This part closes the underside of a cordless kettle jug, below its live control, and the jug stands on it. Heights are from the base's top face, positions from the jug's axis.

- Jug's hem: radius 79 mm inside and 80 mm outside, edge at 5 mm.
- Control: its coupling, 38 mm across, reaches down to 1.5 mm and stays open to the base. Three lugs at a 28 mm radius, 60, 180 and 300 degrees from the front, have undersides at 6 mm.
- Handle's heel: enters at the rear through an 11 mm wide notch in the hem; it is 10.4 mm wide, underside at 6 mm, with bosses 69 mm back and 10 mm to each side.
- Steam nozzle: 8 mm outside, 46.5 mm back, from 12 to 16 mm up.

Lugs and bosses take 2.9 mm screws with heads 2.4 mm high. A full jug weighs 26 N. Steam, condensate and spills from the switch slot at the rear must get out without wetting the contacts. 200,000 a year.

Water is the main worry, so the cover is shaped as a drained tray. A dam 3 mm high rings the coupling's opening. A duct with an 8.3 mm bore overlaps the steam nozzle by 3.7 mm and leads steam and condensate straight out. Three 3 mm holes near the rear drain what enters at the switch.

The jug stands on a ring 1 mm proud at a 67 mm radius, wide for stability. Six gaps in it let spills on the base run off.

A rim fits inside the hem with 0.25 mm to spare, and is notched 11 mm wide for the heel. Five screws hold the cover, three in the lugs and two in the heel, which also ties the handle down. Their heads sit in wells 3 mm deep, clear of the base.

It is injection moulded in flame-retardant PP, because live parts lie above it. The floor and wells are about 2 mm thick, the rim, dam and duct 1 to 1.6 mm. Everything opens along the jug's axis, so no slides are needed.

CAD program (CadQuery, mm):

```python
"""Bottom cover. Its z starts 18 mm below the base's top face (BASE_Z); the front is +x."""

from math import cos, radians, sin, tan
import cadquery as cq

WALL = 2.0
CLEAR = 3.2
HEM_Z = 23
HEM_R = 80
STEAM_X = -46.5
STEAM_D = 8
COVER_SCREW_R = 28
COVER_Z = 19
COVER_SEAT = 22
COUPLING_R = 19
CHAMBER_Z = (34, 50)
SLOT_W = 11
HEEL_SCREWS = [(-69, -10), (-69, 10)]
BASE_Z = 18


def ring(r, first, count=3):
    angles = [radians(first + 360 / count * k) for k in range(count)]
    return [(r * cos(a), r * sin(a)) for a in angles]


LEDGE_Z = HEM_Z - 0.1
COVER_SCREWS = ring(COVER_SCREW_R, 60)


def turned(points):
    """A solid of revolution about z from corners (radius, height)."""
    return cq.Workplane("XZ").polyline(points).close().revolve(360, (0, 0), (0, 1))


def rim(body, r):
    """The circular edge of radius r."""
    return body.edges("%CIRCLE").filter(lambda e: abs(e.radius() - r) < 0.01)


def post(d, root, tip, draft=0.7):
    """A drafted boss or hole, d across at its tip."""
    return turned([(0, root), (d / 2 + abs(tip - root) * tan(radians(draft)), root), (d / 2, tip), (0, tip)])


def screw_wells(places, floor, seat):
    """Cups that sink the screw heads into an underside at floor: what to add, and what to take away."""
    cup = post(10.4, floor + 1, seat + WALL)
    bore = post(6.6, floor - 1, seat).union(post(CLEAR, seat - 1, seat + WALL + 1, 0))
    cups = [cup.translate((x, y, 0)) for x, y in places]
    bores = [bore.translate((x, y, 0)) for x, y in places]
    return cups, bores


inner, deck, hub = HEM_R - 2.6, COVER_Z + WALL, COUPLING_R + 0.3
cover = turned([(hub, COVER_Z), (66, COVER_Z), (66.3, BASE_Z), (67.7, BASE_Z), (68, COVER_Z), (HEM_R - 0.1, COVER_Z), (HEM_R, LEDGE_Z),
                (HEM_R - 1.25, LEDGE_Z), (HEM_R - 1.45, HEM_Z + 3), (inner + 0.1, HEM_Z + 3), (inner, deck),
                (hub + 1.6, deck), (hub + 1.4, COVER_SEAT + WALL), (hub + 0.1, COVER_SEAT + WALL)])  # a dam round the coupling
cover = rim(cover, HEM_R - 0.1).fillet(2)
cover = rim(cover, inner).fillet(0.5)
cover = rim(cover, hub + 1.6).fillet(0.5)

# gaps in the standing ring let spills run off
gaps = cq.Workplane("XY", origin=(0, 0, COVER_Z)).polarArray(67, 0, 360, 6).rect(12, 30).extrude(-2)
cover = cover.cut(gaps)

# passes the handle's heel
slot = cq.Workplane("XY", origin=(-HEM_R, 0, LEDGE_Z)).rect(8, SLOT_W).extrude(4)
cover = cover.cut(slot)

cups, bores = screw_wells(COVER_SCREWS + HEEL_SCREWS, COVER_Z, COVER_SEAT)
for cup in cups:
    cover = cover.union(cup)
for bore in bores:
    cover = cover.cut(bore)

# this duct takes the control's nozzle, and leads steam and water out past the wiring
cover = cover.union(post(STEAM_D + 3, deck, CHAMBER_Z[0] - 0.3).translate((STEAM_X, 0, 0)))
cover = cover.cut(post(STEAM_D + 0.3, COVER_Z - 1, CHAMBER_Z[0]).translate((STEAM_X, 0, 0)))

# drain what gets in at the switch
drains = cq.Workplane("XY", origin=(-60, 0, COVER_Z)).rarray(1, 6, 1, 3).circle(1.5).extrude(3, both=True)
cover = cover.cut(drains)

result = cover
```
